Please draw the wing rib that stands just inboard of a control flap, 1 mm from the flap's end. It holds the section's shape from nose to tail. Coordinates: s aft of the nose face, z above the chord plane.

Outer surface, top and bottom: s 277, 12.5 and −8.2; s 310, 14.9 and −8.9; s 340, 13.4 and −8.9; s 375, 9.1 and −8.2; s 409, 4.5 and −6.1. The skins are 1 mm thick, and the edges lie at s 243 and 455. Tape inside the nose needs the first 13 mm.

Two 3 mm plates cross the rib, both slotted from below to mid-depth: the spar at s 276.7, swept 20.4°, and the hinge web at s 409.1, swept 7.2°. Strips of 10 × 1 mm lie over and under the spar, against the skins. A servo cable, 4 mm thick, passes at s 354, z 3.

Air load is 12 N at 4 g. Outdoor damp; 300 a year, two per aircraft.

With only 12 N to carry, this rib is about accurate shape and position. It is laser-cut from 3 mm plywood and varnished.

It starts 13 mm behind the leading edge, clear of the tape, and runs aft as far as the skins leave room, because it closes the wing beside the flap. The outline leaves 0.15 mm for glue under each skin.

Both crossing plates get slots open at the top, so the rib and plates interlock at half depth and set each other's angle. The sweep makes the slots wider than the plates: 4.5 mm at the spar and 3.6 mm at the hinge web. Over and under the spar, notches about 12 mm wide let the strips run through without a break.

One window, from s 305 to 375, saves weight and passes the servo cable. It leaves almost 4 mm of wood along each skin and narrows from about 14 to 7 mm with the section.

The model, in build123d:

```python
"""Elevon rib, drawn flat: x is the brief's s, y is its z, and the plywood's thickness is centred on the program's z = 0."""

import math
from build123d import *

UPPER, LOWER = 1, -1
RIGHT = 1
JOINT_X = 255
APEX = 64.5  # station at which the two leading edges would meet
SWEEP_IN, SWEEP_OUT, SWEEP_X, SWEEP_BLEND = 16, 22.7, 480, 220
TAIL, TAIL_X, TAIL_ANGLE = 596, 152, 44
KINK_X = 323
TRAIL_SWEEP = 5.6
NOSE_R = 30
NOSE_BLEND = 1250
WING_SECTION = {UPPER: (0.14, 0.22, 0.185, 0.115, 0.05), LOWER: (0.14, 0.08, 0.11, 0.145, 0.17)}
BODY_SECTION = {UPPER: (0.265, 0.245, 0.2, 0.19, 0.04), LOWER: (0.265, 0.12, 0.145, 0.21, 0.21)}
BODY_X = 105  # from here the body's section fades into the wing's
WALL = 1
RIM = 0.1  # a glue line
TRAIL_SEAM = 0.12
EDGE = WALL + TRAIL_SEAM
TAPE_ROOM = 13
FIN_T = 2
PLY, GLUE, SLOT_PLAY, FRAME_WEB = 3, 0.15, 0.2, 6
ROOT_RIB_X = JOINT_X + (FIN_T + PLY) / 2
KINK_RIB_X, SOCKET_RIB_X, SERVO_RIB_X, MIDDLE_RIB_X = 321.5, 424, 673.5, 806
SPAR_S, SPAR_SWEEP, CAP = 221.5, 20.4, (10, 1)  # its station at the socket rib, just ahead of the socket; carbon caps run along both its edges
ELEVON_X, ELEVON_GAP = (575, 938), 1
HORN_X = 637
HORN_S = 420.8
HINGE_SWEEP = 7.2
WING_WEB_V = 3.5


def tan(degrees):
    return math.tan(math.radians(degrees))


def cos(degrees):
    return math.cos(math.radians(degrees))


def sin(degrees):
    return math.sin(math.radians(degrees))


def ramp(v, blend):
    """max(v, 0) with its corner rounded over +-blend."""
    return max(v, 0) if abs(v) >= blend else (v + blend) ** 2 / (4 * blend)


def fade(v, start, end):
    t = min(max((v - start) / (end - start), 0), 1)
    return t * t * (3 - 2 * t)


def crossing(inside, a, b):
    """The place between a (inside) and b (outside) where the test changes."""
    for _ in range(30):
        a, b = ((a + b) / 2, b) if inside((a + b) / 2) else (a, (a + b) / 2)
    return a


KINK_S = TAIL - tan(TAIL_ANGLE) * (KINK_X - TAIL_X)


def leading(x):
    """Station of the leading edge."""
    return APEX + tan(SWEEP_IN) * (2 * ramp(x, 40) - x) + (tan(SWEEP_OUT) - tan(SWEEP_IN)) * ramp(abs(x) - SWEEP_X, SWEEP_BLEND)


def trailing(x, station=TAIL):
    """Station of the trailing edge. Its corners soften toward the front, so that they leave no crease in the skin."""
    soft = 2 + 0.45 * max(TAIL - station, 0)
    corner = ramp(x - TAIL_X, soft) + ramp(-x - TAIL_X, soft)
    return TAIL - tan(TAIL_ANGLE) * corner + (tan(TAIL_ANGLE) + tan(TRAIL_SWEEP)) * ramp(abs(x) - KINK_X, 10 + 0.6 * ramp(KINK_S - 20 - station, 20))


def squared(x, station, side):
    """The square of the outer skin's height: the wing's section, blended into the nose cylinder."""
    front = leading(x)
    chord = trailing(x, station) - front
    t, body = (station - front) / chord, 1 - fade(abs(x), BODY_X, JOINT_X)
    shape = [w + (b - w) * body for w, b in zip(WING_SECTION[side], BODY_SECTION[side])]
    u = min(max(t, 0), 1)
    fullness = sum(a * math.comb(4, k) * u ** k * (1 - u) ** (4 - k) for k, a in enumerate(shape))
    wing = t * (chord * (1 - u) * fullness) ** 2
    nose = NOSE_R ** 2 - EDGE ** 2 - x * x - 0.1 * ramp(station - 105, 35) ** 2
    return EDGE ** 2 + nose + ramp(wing - nose, NOSE_BLEND * fade(station, 30, 72))


def gradient(x, station, side):
    return ((squared(x + 0.05, station, side) - squared(x - 0.05, station, side)) / 0.1, (squared(x, station + 0.05, side) - squared(x, station - 0.05, side)) / 0.1)


def height(x, station, side, inset=0):
    """Height of the skin over the chord plane, or of the face that lies inset under it."""
    q = squared(x, station, side)
    if inset:
        q = q - inset * math.hypot(2 * math.sqrt(q), *gradient(x, station, side)) + inset ** 2 if q > inset ** 2 else 0
    return math.sqrt(max(q, 0))


def hinge_frame(hand=RIGHT):
    """On the chord plane over the horn: x along the hinge to the right, y forward."""
    return Pos(hand * HORN_X, -HORN_S) * Rot(0, 0, -hand * HINGE_SWEEP)


def in_hinge_frame(u, v, z=0, hand=RIGHT):
    return (hinge_frame(hand) * Pos(hand * u, v, z)).position


def hinge_station(x, v):
    return HORN_S + (x - HORN_X) * tan(HINGE_SWEEP) - v / cos(HINGE_SWEEP)


def polygon(points, rounded=None):
    """A face through points; rounded gives the radius at some of them."""
    face = Face(Wire.make_polygon([Vector(*p) for p in points]))
    for k, radius in (rounded or {}).items():
        face = face.fillet_2d(radius, [face.vertices().sort_by_distance(Vector(*points[k]))[0]])
    return face if face.normal_at().Z > 0 else -face


def arcs(points):
    trios = zip(points[::2], points[1::2], points[2::2])
    return [Edge.make_line(a, c) if abs((b - a).cross(c - a).Z) < 0.004 * (c - a).length else Edge.make_three_point_arc(a, b, c) for a, b, c in trios]


def section(line, first, last, above=WALL + GLUE, below=WALL + GLUE, thickness=PLY, count=24, least=1.2):
    """What fits inside the skins along a line (x, station, angle), between two distances along it."""
    x, station, angle = line
    reach = lambda d, side: min(height(x + d * cos(angle) - t * sin(angle), station + d * sin(angle) + t * cos(angle), side, above if side == UPPER else below) for t in (-thickness / 2, thickness / 2))
    fits = lambda d: reach(d, UPPER) > least / 4 and reach(d, LOWER) > least
    middle = max((first + (last - first) * k / 40 for k in range(41)), key=lambda d: reach(d, LOWER))
    first, last = (end if fits(end) else crossing(fits, middle, end) for end in (first, last))
    places = [first + (last - first) * (1 - math.cos(math.pi * k / count)) / 2 for k in range(count + 1)]
    places[1::2] = [(a + b) / 2 for a, b in zip(places[::2], places[2::2])]
    low, high = [Vector(d, -reach(d, LOWER)) for d in places], [Vector(d, reach(d, UPPER)) for d in places[::-1]]
    face = Face(Wire([*arcs(low), Edge.make_line(low[-1], high[0]), *arcs(high), Edge.make_line(high[-1], low[0])]))
    return face if face.normal_at().Z > 0 else -face


def window(line, first, last, web=FRAME_WEB):
    face = section(line, first, last, WALL + web, WALL + web, count=2, least=-1)
    return face.fillet_2d(2, face.vertices())


def block(x, y, width, length):
    return Pos(x, y) * Face.make_rect(width, length)


def slot(x, y, width, length):
    return block(x, y, width + SLOT_PLAY, length + SLOT_PLAY)


def plate(outline, tabs=(), holes=(), thickness=PLY):
    with BuildPart() as flat:
        with BuildSketch():
            add(outline)
            for tab in tabs:
                add(tab)
            for hole in holes:
                add(hole, mode=Mode.SUBTRACT)
        extrude(amount=thickness / 2, both=True)
    return flat.part


def rib_line(x):
    return (x, 0, 90)


def rib(x, last=TAIL, nose=TAPE_ROOM):
    return section(rib_line(x), leading(x) + nose, min(last, trailing(x)))


ELEVON_RIB_X = (ELEVON_X[0] - ELEVON_GAP - PLY / 2, ELEVON_X[1] + ELEVON_GAP + PLY / 2)
HINGE_RIBS = (ELEVON_RIB_X[0], SERVO_RIB_X, MIDDLE_RIB_X, ELEVON_RIB_X[1])
SPAR_RIBS = (ROOT_RIB_X, KINK_RIB_X, SOCKET_RIB_X, *HINGE_RIBS)
SPAR_LINE = (SOCKET_RIB_X, SPAR_S, SPAR_SWEEP)
UNDER_CAP = WALL + CAP[1] + 2 * RIM


def web_line(v):
    p = in_hinge_frame(0, v)
    return (p.X, -p.Y, HINGE_SWEEP)


def station_on(line, x):
    return line[1] + (x - line[0]) * tan(line[2])


def half_lap(line, x, side):
    """The slot in which a swept plate crosses the rib at x: the rib's is open to the upper side, the plate's to the lower."""
    station, angle = station_on(line, x), line[2]
    middle = (height(x, station, UPPER) - height(x, station, LOWER)) / 2
    return slot(station if side == UPPER else (x - line[0]) / cos(angle), middle + side * 20, PLY / cos(angle) + PLY * tan(angle), 40)


def cap_notch(x, side):
    half = CAP[0] / 2 / cos(SPAR_SWEEP) + PLY / 2 * tan(SPAR_SWEEP) + SLOT_PLAY
    floor = [(s, side * min(height(x + t, s, side, UNDER_CAP) for t in (-PLY / 2, PLY / 2))) for s in (station_on(SPAR_LINE, x) - half, station_on(SPAR_LINE, x) + half)]
    return polygon([*floor, *((s, z + side * 5) for s, z in floor[::-1])])


def panel_rib(x, *holes, nose=TAPE_ROOM):
    """Every rib is half-lapped with the spar, and those along the elevon with the hinge web too, so that the frame sets itself true."""
    last = hinge_station(x - PLY / 2, WING_WEB_V - PLY / 2) if x in HINGE_RIBS[1:-1] else TAIL
    laps = [half_lap(line, x, UPPER) for line, ribs in ((SPAR_LINE, SPAR_RIBS), (web_line(WING_WEB_V), HINGE_RIBS)) if x in ribs]
    notches = [cap_notch(x, side) for side in (UPPER, LOWER) if x in SPAR_RIBS[1:-1]]
    return plate(rib(x, last, nose), holes=[*laps, *notches, *holes])


result = panel_rib(ELEVON_RIB_X[0], window(rib_line(ELEVON_RIB_X[0]), 305, 375, 4))
```
